This cross frame stands in the nose of an unmanned aircraft's pod and carries the camera's lift. We need 24 a year. Heights are from the ground, x from the centreline, positive to port.

The pod's inside is a rounded section here, 420 wide at z = 433, with its keel at z = 274. A deck that rises aft at 7° lies on the frame, at z = 472 on the front face.

On the front face:
- a linear actuator on four M4, x = ±12, z = 362 and 452. It carries 7 kg, hung 124 mm ahead, at up to 3.8 g.
- four small electronic units, each on two M3: z = 430 (x = -162 and -98, 103 and 157), z = 335 (x = 42 and 126), z = 305 (x = -67 and -43).

Two 15 mm square rails end in the frame at x = ±95, tops at z = 385. A keel strip, 4 wide and 14 high, ends in it at the bottom. Up to 15 leads of 3 to 4 mm pass on each side of the actuator.

The camera's load sets the frame. At 3.8 g, 261 N acts 124 mm ahead of the face. Over the 90 mm between screw rows that is 360 N, or 180 N of pull on each upper screw.

Plywood 6 mm thick gives a broad edge for bonding to the shell. A bare M4 head, 7 mm wide over a 4.5 mm hole, would press on it with 180 N over 23 mm², or 8 MPa, and birch crushes across the grain at about 7 MPa. So each of the actuator's four screws needs a 12 mm washer under its head, on the rear face, which brings this down to 1.9 MPa. Laser cutting makes every slot and hole in one pass, with no tool.

The outline follows the shell less a 0.15 mm glue line at the front face, and is cut straight under the deck. The edges are square, but the pod widens aft and the deck rises, so at the rear face the joint opens to 1.1 mm at the sides and 0.8 mm under the deck. It needs a glue that fills such gaps. Rail holes are 15.2 mm square and the keel notch is 4.2 mm wide, so the frame also locates these parts during bonding.

Two 54 mm windows at x = ±58, z = 425 pass the leads close beside the actuator. Three more holes, two of 50 mm and one of 44 mm, take out weight where nothing is screwed on.

The part in build123d (millimetres):

```python
"""Bay frame, drawn flat: x to port, y the height from the ground, front face at z = 3. In the hull's functions y runs aft and z up."""

import math
from functools import cache
from build123d import *

BOND = 0.15  # glue line
LEAN = 0.03  # draft of the formed hulls at their parting
PLY = 4
THICK_PLY = 6
CLEAR = {3: 3.4, 4: 4.5, 5: 5.5, 6: 6.6, 8: 9}
POD = ((-1503, 5, 376, 386, 2), (-1499, 15, 366, 396, 2), (-1490, 27, 354, 408, 2), (-1473, 41, 341, 421, 2), (-1450, 54, 330, 435, 2),
       (-1370, 86, 311, 474, 2.1), (-1200, 141, 293, 531, 2.3), (-1000, 190, 279, 576, 2.5), (-850, 216, 272, 596, 2.5),
       (-600, 240, 270, 613, 2.5), (-310, 246, 286, 618, 2.5), (0, 236, 322, 620, 2.5), (270, 206, 363, 614, 2.5), (470, 167, 391, 598, 2.5),
       (620, 130, 405, 576, 2.5), (690, 104, 416, 564, 2.3), (722, 80, 429, 553, 2.1), (738, 56, 444, 540, 2))
POD_WALL = 1.6
DECK_Y, DECK_Z, DECK_SLOPE = -325, 545, 7  # the plane of the deck's upper face, which rises aft
BAY_FRAME_Y = -883
LONGERON, LONGERON_Z = (4, 14), 520  # one longeron along the keel, one in each side
RAIL = 15
RAIL_X = 95
RAIL_TOP = 385
CRANK_Z = 492
LIFT_SCREW_Z = (362, 452)
LIFT_SCREWS = [(x, z) for x in (-12, 12) for z in LIFT_SCREW_Z]
LEAD_WINDOW, LEAD_WINDOW_X, LEAD_WINDOW_Z = 54, 58, 425  # in the bay frame, either side of the lift
RANGEFINDER_X = -55
UNITS = {
    "Flight controller": ("flight controller 5 V 3 W with gyroscopes, accelerometers, barometer, airspeed sensor and an open-drain RUN output", (94, 44, 31), 110),
    "Power unit": ("starter-generator power unit 500 W, cooled through its base, with starter interlock, two 24-cell chargers with balancing, and separate converters 12 V 8 A, 12 V 8 A, 8 V 25 A and 5 V 3 A", (110, 66, 35), 420),
    "Lift switch": ("solid-state battery switch 150 V 300 A with precharge, powered by its own pack, on while its 12 V arming loop is closed", (70, 42, 22), 200),
    "Supply fuse": ("bolt-in fuse 15 A 125 V in a covered holder", (50, 24, 18), 35),
    "Fuse block": ("covered fuse block 12 V with two diode-coupled inputs and seven electronic fuses, 1 to 5 A", (92, 32, 22), 55),
    "Data radio": ("telemetry and control radio 12 V 6 W with antenna", (80, 50, 20), 110),
    "Transponder": ("mode S transponder 12 V 2 W with antenna", (70, 45, 18), 70),
    "Backup battery": ("backup battery 7.4 V 3 Ah with protection and thermistor", (100, 35, 25), 170),
    "Rangefinder": ("laser rangefinder 5 V 1 W", (40, 30, 30), 40),
    "Satellite receiver": ("satellite receiver 5 V 1 W with antenna and compass", (60, 50, 16), 50),
    "Engine controller": ("fuel injection control unit 12 V 5 W with crank and head temperature inputs, and injector, spark, pump and fan outputs", (64, 44, 22), 110),
    "Ignition box": ("twin ignition module 8 V 6 W", (64, 40, 24), 160),
    "Fuel pump": ("fuel pump 12 V 10 W with filter and 3 bar regulator", (60, 30, 30), 180),
}
ON_BAY_FRAME = (("Data radio", -130, 430, 0), ("Transponder", 130, 430, 180), ("Backup battery", 84, 335, 0), ("Rangefinder", RANGEFINDER_X, 305, 0))
ON_FIREWALL = (("Engine controller", -100, CRANK_Z, 90), ("Ignition box", 100, CRANK_Z, 90), ("Fuel pump", -140, CRANK_Z, 90))  # not on this frame
EARED = [unit[0] for unit in ON_FIREWALL]
CUT = Mode.SUBTRACT
FAR = 4000


def both(size):
    return -size / 2, size / 2


def holes(points, d):
    with Locations(*points):
        Circle(d / 2, mode=CUT)


def smooth(points):
    return Edge.make_spline([Vector(p) for p in points], parameters=list(range(len(points))))


def closed(*edges):
    """A wire of edges that run one after the other, with straight lines across the gaps."""
    out = []
    for edge, after in zip(edges, edges[1:] + edges[:1]):
        out.append(edge)
        if (edge @ 1 - after @ 0).length > 1e-5:
            out.append(Edge.make_line(edge @ 1, after @ 0))
    return Wire(out)


@cache
def row_at(rows, y):
    """The row at y, on curves that pass through the given rows without overshoot."""
    k = min(max(sum(r[0] <= y for r in rows) - 1, 0), len(rows) - 2)
    step = lambda j: rows[j + 1][0] - rows[j][0]
    rate = lambda j, i: (rows[j + 1][i] - rows[j][i]) / step(j)

    def slope(j, i):
        if j in (0, len(rows) - 1):
            return rate(min(j, len(rows) - 2), i)
        p, q, a, b = rate(j - 1, i), rate(j, i), 2 * step(j) + step(j - 1), step(j) + 2 * step(j - 1)
        return (a + b) / (a / p + b / q) if p * q > 0 else 0

    t, h = (y - rows[k][0]) / step(k), step(k)
    return [(1 + 2 * t) * (1 - t) ** 2 * rows[k][i] + t * (1 - t) ** 2 * h * slope(k, i) + t * t * (3 - 2 * t) * rows[k + 1][i] + t * t * (t - 1) * h * slope(k + 1, i) for i in range(1, 5)]


def hull_spot(rows, y, turn):
    """The outside at y, from turn -90 (keel) through 0 (widest) to 90 (crown)."""
    half, low, high, n = row_at(rows, y)
    c, s = math.cos(math.radians(turn)), math.sin(math.radians(turn))
    r = (abs(c) ** n + abs(s) ** n) ** (-1 / n)
    return Vector(half * r * c, y, (low + high) / 2 + (high - low) / 2 * r * s - LEAN * half * r * abs(c) * s**3)


def hull_normal(rows, y, turn):
    along = hull_spot(rows, y + 0.1, turn) - hull_spot(rows, y - 0.1, turn)
    return along.cross(hull_spot(rows, y, turn + 0.1) - hull_spot(rows, y, turn - 0.1)).normalized()


def hull_point(rows, y, turn, inset=0.0):
    n = hull_normal(rows, y, turn)
    flat = Vector(n.X, 0, n.Z)
    return hull_spot(rows, y, turn) - flat * (inset / flat.dot(flat))


TURNS = [-90 + 7.5 * k for k in range(25)]


def outline(points):
    """Both sides of a section from its port points, keel to crown."""
    return closed(smooth(points), smooth([Vector(-p.X, p.Y, p.Z) for p in points[::-1]]))


def solve(f, low, high):
    """Where f changes its sign between low and high."""
    sign = f(low) > 0
    for _ in range(22):
        mid = (low + high) / 2
        low, high = (mid, high) if (f(mid) > 0) == sign else (low, mid)
    return low


def pod_width(y, z, inset=0.0):
    return hull_point(POD, y, solve(lambda t: hull_point(POD, y, t, inset).Z - z, -90, 90), inset).X


def deck_height(y):
    return DECK_Z + (y - DECK_Y) * math.tan(math.radians(DECK_SLOPE))


def plate(sketch, thickness):
    """A flat piece, centred on z = 0."""
    with BuildPart() as piece:
        extrude(sketch, amount=thickness / 2, both=True, dir=(0, 0, 1))
    return piece.part


def frame_face(rows, y, thickness, inset, pick=min):
    """A hull's section as a flat face (x, z) that fits over a plate's whole thickness."""
    middle = Vector(0, sum(row_at(rows, y)[1:3]) / 2)
    flat = lambda p: Vector(p.X, p.Z)
    return Face(outline([pick((flat(hull_point(rows, y + s, t, inset)) for s in both(thickness)), key=lambda p: (p - middle).length) for t in TURNS]))


def cut_above(z):
    with Locations((0, z)):
        Rectangle(FAR, FAR, align=(Align.CENTER, Align.MIN), mode=CUT)


def rail_holes():
    with Locations(*[(x, RAIL_TOP - RAIL / 2) for x in both(2 * RAIL_X)]):
        Rectangle(RAIL + 0.2, RAIL + 0.2, mode=CUT)


def keel_height(y):
    return hull_point(POD, y, -90, POD_WALL + BOND).Z


def side_width(y):
    return min(pod_width(y, LONGERON_Z + z, POD_WALL + 0.1) for z in both(LONGERON[0]))


def longeron_notches(y, thickness, keel=True, sides=True):
    if keel:
        with Locations((0, max(keel_height(y + s) for s in both(thickness)) + LONGERON[1] + 0.1)):
            Rectangle(LONGERON[0] + 0.2, 40, align=(Align.CENTER, Align.MAX), mode=CUT)
    if sides:
        with Locations(*[(x, LONGERON_Z) for x in both(2 * (min(side_width(y + s) for s in both(thickness)) - LONGERON[1] - 0.1 + 20))]):
            Rectangle(40, LONGERON[0] + 0.2, mode=CUT)


def unit_screws(name, x, y, turn):
    reach = UNITS[name][1][0] / 2 + (5 if name in EARED else -8)
    return [(x + s * reach * math.cos(math.radians(turn)), y + s * reach * math.sin(math.radians(turn))) for s in (-1, 1)]


def unit_holes(units, d=CLEAR[3]):
    holes([p for unit in units for p in unit_screws(*unit)], d)


def under_deck(y):
    return deck_height(y - THICK_PLY / 2) - PLY / math.cos(math.radians(DECK_SLOPE)) - 0.05


@cache
def make_bay_frame():
    with BuildSketch() as frame:
        add(frame_face(POD, BAY_FRAME_Y, THICK_PLY, POD_WALL + BOND))
        cut_above(under_deck(BAY_FRAME_Y))
        rail_holes()
        longeron_notches(BAY_FRAME_Y, THICK_PLY, sides=False)
        holes([(x, LEAD_WINDOW_Z) for x in both(2 * LEAD_WINDOW_X)], LEAD_WINDOW)
        holes([(-150, 368), (150, 372)], 50)
        holes([(-LEAD_WINDOW_X, 352)], 44)
        holes(LIFT_SCREWS, CLEAR[4])
        unit_holes(ON_BAY_FRAME)
    return plate(frame.sketch, THICK_PLY)


result = make_bay_frame()
```
